- This is the hand lever of a toggle latch; 300,000 are needed a year.
- Positions are with the latch shut: x from the centre line, y backwards from the pivot, z up from the panel.
- It turns on a 2.5 mm rivet at z = 5.5, which passes through a base 12.4 mm wide. The base's top is at z = 9.5, from y = -5.4 to 6.
- It comes to rest on the base's wings at z = 1.5. They lie outside x = ±7 and reach back to y = 15.3.
- A wire loop, 2 mm thick, hinges in it at y = 9.5, z = 4.5. Its two ends enter from outside and must turn freely. Its legs are 18.8 mm apart inside.
- It must open by at least 90 degrees, then stop on the base.
- The loop pulls forwards with up to 325 N. Shutting takes about 540 N·mm, from a thumb giving at most 30 N. The shut lever must survive a 100 N push.
- A finger must get under its rear end to open it.
- Room: 39 mm behind the pivot, 16 mm above the panel.
- Indoors, some damp.

A channel, open side down, puts a flange on each side of the base and stays stiff in thin strip. It is pressed from 1.5 mm DC01 in a progressive die, then zinc plated.

The channel is 16 mm wide outside and 13 mm inside, so 0.3 mm is free on each side of the base. The arms' noses have a 3.4 mm radius round the pivot and pass 0.6 mm above the wings. Holes of 2.6 and 2.3 mm give the rivet and the wire their play.

The flanges' heels reach down to z = 1.5 from y = 9.3 to 14.7, and land on the wings. At the front, a short lip meets the base's top at 94 degrees.

The thumb tab's tip is 33.7 mm from the pivot, so shutting takes 540 / 33.7 = 16 N. The tab is 11.5 mm wide, the flat between the flange bends, and 100 N at its tip gives 116 MPa at its root. It rises by 30 degrees, and the flanges taper up towards it, to make room for the finger.

The model, in OpenSCAD:

```openscad
// Lever.

$fn = 96;

T = 1.5;  // mild steel strip of base and lever
BEND_R = 0.75;  // inside radius of the square bends
CORNER_R = 0.75;  // corners of the blanks
PIVOT_Z = 5.5;
LEVER_W = 16;
LEVER_H = 11.5;
TOP_FRONT = 4.6;
TOP_REAR = 28;
NOSE_R = 3.4;  // the arms swing clear of the bends between the base's walls and wings
LIP_W = 6.4;  // meets the base's top when the lever is open
LIP_L = 0.3;
RELIEF_W = 1.5;
RELIEF_L = 0.1;
TAB_ANGLE = 30;
TAB_BEND_R = 1.5;
TAB_SIDE = 2.6;
TAB_SLOPE = 22;
TAB_END_R = 12;
TAB_CORNER_R = 1.5;
CRANK = 9.5;  // the loop's holes lie behind the pivot, and below it for the lock
CRANK_DROP = 1;
PIVOT_HOLE_D = 2.6;
LOOP_HOLE_D = 2.3;
HEEL_FRONT = 9;  // the flanges land on the wings when it is shut
HEEL_REAR = 15;
HEEL_RAMP = 2;
TAIL_Z = 6;  // the flanges taper to leave room for a finger
FLANGE_R = 2;
OUTER_R = BEND_R + T;
TAB_W = LEVER_W - 2 * OUTER_R;

eps = 0.01;
lap = 0.2;  // degrees by which the tab's bend runs into the sheet at each end

// Arc of radius r that rounds the corner b between a and c.
function fillet(a, b, c, r, steps = 24) =
    let (
        u = (a - b) / norm(a - b),
        v = (c - b) / norm(c - b),
        half = acos(u * v) / 2,
        centre = b + (u + v) / norm(u + v) * r / sin(half),
        start = b + u * r / tan(half) - centre,
        from = atan2(start[1], start[0]),
        sweep = sign(cross(b - a, c - b)) * (180 - 2 * half)
    )
    [for (i = [0:steps])
        centre + r * [cos(from + sweep * i / steps), sin(from + sweep * i / steps)]];

module rounded_rect(size, r) {
    offset(r = r) offset(delta = -r) square(size, center = true);
}

// A flange of the lever from the side, round the nose to the rear.
module flange_profile() {
    high = PIVOT_Z + NOSE_R;
    low = PIVOT_Z - NOSE_R;
    top_front = [TOP_FRONT, LEVER_H + eps];
    neck = [TOP_FRONT, high];
    ramp = [HEEL_FRONT - HEEL_RAMP, low];
    heel_front = [HEEL_FRONT, T];
    heel_rear = [HEEL_REAR, T];
    tail = [TOP_REAR, TAIL_Z];
    top_rear = [TOP_REAR, LEVER_H + eps];
    polygon(concat(
        [top_front],
        fillet(top_front, neck, [0, high], CORNER_R),
        [for (a = [90:3.75:270]) [NOSE_R * cos(a), PIVOT_Z + NOSE_R * sin(a)]],
        fillet([0, low], ramp, heel_front, FLANGE_R),
        fillet(ramp, heel_front, heel_rear, FLANGE_R),
        fillet(heel_front, heel_rear, tail, FLANGE_R),
        fillet(heel_rear, tail, top_rear, FLANGE_R),
        [top_rear]
    ));
}

module channel() {
    rotate([90, 0, 0])
        linear_extrude(2 * TOP_REAR + 2, center = true)
            difference() {
                rounded_rect([LEVER_W, 2 * LEVER_H], OUTER_R);
                rounded_rect([LEVER_W - 2 * T, 2 * (LEVER_H - T)], BEND_R);
            }
}

// flanges with their arms and holes
module flanges() {
    rotate([90, 0, 90])
        linear_extrude(2 * LEVER_W, center = true)
            difference() {
                flange_profile();
                translate([0, PIVOT_Z]) circle(d = PIVOT_HOLE_D);
                translate([CRANK, PIVOT_Z - CRANK_DROP]) circle(d = LOOP_HOLE_D);
            }
}

// bend of the thumb tab, about the X axis
module tab_bend() {
    rotate([0, 90, 0])
        rotate(-lap)
            rotate_extrude(angle = TAB_ANGLE + 2 * lap)
                translate([TAB_BEND_R, -TAB_W / 2])
                    square([T, TAB_W]);
}

// thumb tab, drawn flat and turned about the axis of its bend
module tab() {
    apex = [0, TAB_SIDE + TAB_W / 2 * tan(TAB_SLOPE)];
    right = [TAB_W / 2, TAB_SIDE];
    left = [-TAB_W / 2, TAB_SIDE];
    right_root = [TAB_W / 2, 0];
    left_root = [-TAB_W / 2, 0];
    rotate([TAB_ANGLE, 0, 0])
        translate([0, 0, -TAB_BEND_R - T])
            linear_extrude(T)
                polygon(concat(
                    [right_root],
                    fillet(right_root, right, apex, TAB_CORNER_R),
                    fillet(right, apex, left, TAB_END_R),
                    fillet(apex, left, left_root, TAB_CORNER_R),
                    [left_root]
                ));
}

module lever() {
    difference() {
        intersection() {
            channel();
            flanges();
        }
        // reliefs
        translate([0, TOP_FRONT, LEVER_H - T / 2])
            cube([LIP_W + 2 * RELIEF_W, 2 * RELIEF_L, T + 2 * eps], center = true);
    }

    // lip between two reliefs
    translate([0, TOP_FRONT, LEVER_H - T / 2])
        cube([LIP_W, 2 * LIP_L, T], center = true);

    translate([0, TOP_REAR, LEVER_H + TAB_BEND_R]) {
        tab_bend();
        tab();
    }
}

lever();
```
